Background: the wrist and forearm of a robot are driven by small belts from 100 W motors. The same wheel is used on three motor shafts and on one gear, so 1,600 are needed a year.

- All four shafts are 8 mm across, with a flat 0.5 mm deep and no key.
- Belts have 3 mm pitch with round teeth, and are 6 mm wide. One belt, 426 mm long, joins two of these wheels at 159 mm centres.
- The gear's shaft is the shortest. Measured from the gear's face, its cover ends at 2 mm, the shaft ends at 12 mm and the belt's middle runs at 7.5 mm.
- Peak torque is 0.96 N m, at up to 6,000 rpm, with frequent reversals.
- The wheel can be turned over, to guard either edge of the belt.

From the 426 mm belt, 2 × 159 mm run straight. The remaining 108 mm are 36 teeth of 3 mm, shared by two half turns, so each wheel has 36 teeth. Their tips lie on 33.6 mm.

The short shaft sets the width. The teeth are 7 mm wide for the 6 mm belt, with a single flange of 1 mm, 38 mm across. With that flange toward the gear, the wheel lies between 3 and 11 mm, clear of the cover and fully on the shaft. A second flange would only bring it nearer the shaft's end, and the other wheel can guard that edge.

An M3 set screw, 6 mm long, presses on the flat. At the edge of its 2 mm tip, 0.96 N m pushes it outward with 1 kN, which its thread carries. The screw must be locked, because of the reversals.

The wheel is turned from 6061 aluminium, which keeps its inertia low, then toothed on the mill.

CAD program (CadQuery, mm):

```python
"""Small pulley."""

import math
import cadquery as cq

# A round-toothed (HTD) pulley with one flange, which lies under z = 0
teeth = 36
pitch = 3
width = 7
bore = 8
set_screw = 3

tip = round(teeth * pitch / math.pi - 0.76, 2)

# Diameter of the grooves, and of the circle through their centres.
groove, depth = 1.9, 1.25
ring = tip - 2 * depth + groove

# Opens each groove from its widest point outward.
tip_radius = 0.3

flange, flange_t = math.ceil(tip + 4), 1

profile = (
    cq.Sketch()
    .circle(tip / 2)
    .parray(ring / 2, 0, 360, teeth)
    .circle(groove / 2, mode="s")
    .reset()
    .vertices()
    .fillet(tip_radius)
    .reset()
)

wheel = (
    cq.Workplane("XY")
    .circle(flange / 2)
    .extrude(-flange_t)
    .union(cq.Workplane("XY").placeSketch(profile).extrude(width))
    .cut(cq.Workplane("XY", origin=(0, 0, -flange_t)).circle(bore / 2).extrude(width + flange_t))
    .edges("%CIRCLE")
    .filter(lambda e: math.isclose(e.radius(), bore / 2, abs_tol=1e-4))
    .chamfer(0.3)
)

result = wheel.cut(
    cq.Workplane("YZ", origin=(0, 0, width / 2)).circle(set_screw / 2).extrude(flange)
)
```
